- Backs the friction lining of a drum brake and passes its pressure to the shoe.
- Lining: bonded to the inside, 50 mm wide, over 100 degrees of arc, with an outer radius of 155.5 mm.
- Shoe: a flat plate 20 mm thick, standing on edge along the middle of the table's outer side. Its hollow edge is cut to suit the table.
- Pressure on the lining: 1.8 MPa.
- The lining must stay in full contact across its width.
- Rain and brake dust.
- 200 a year.

The shoe supports only the middle 20 mm of a lining 50 mm wide, so the table stands out 15 mm on each side and bends like a shelf. Each millimetre of its length carries 1.8 × 15² / 2 = 203 Nmm. In 4 mm plate that is 76 MPa, low enough for S355 to stay straight and keep the lining's edges working.

It is a plain strip, laser-cut and rolled to an inside radius of 155.5 mm, so the lining beds on it without a gap in the bond. Width and arc are the lining's own, 50 mm and 100 degrees. The flat strip is about 275 mm long.

S355 welds easily to the shoe, and the overhang leaves room for a fillet along both sides of the plate. There are no holes: rivets or screws would take away lining area and limit how far it may wear.

The part in CadQuery (millimetres):

```python
"""Shoe table."""

import cadquery as cq

DRUM_D = 299
TRACK_R, LINING_T = DRUM_D / 2, 6
# the rolled strip that carries a lining
TABLE_T, TABLE_ANGLE, TABLE_WIDTH = 4, 100, 50
TABLE_R = TRACK_R + LINING_T + TABLE_T

table = (
    cq.Workplane("XZ")
    .rect(TABLE_WIDTH, TABLE_T, centered=(True, False))
    .revolve(TABLE_ANGLE, (0, TABLE_R, 0), (1, TABLE_R, 0))
)

result = table
```
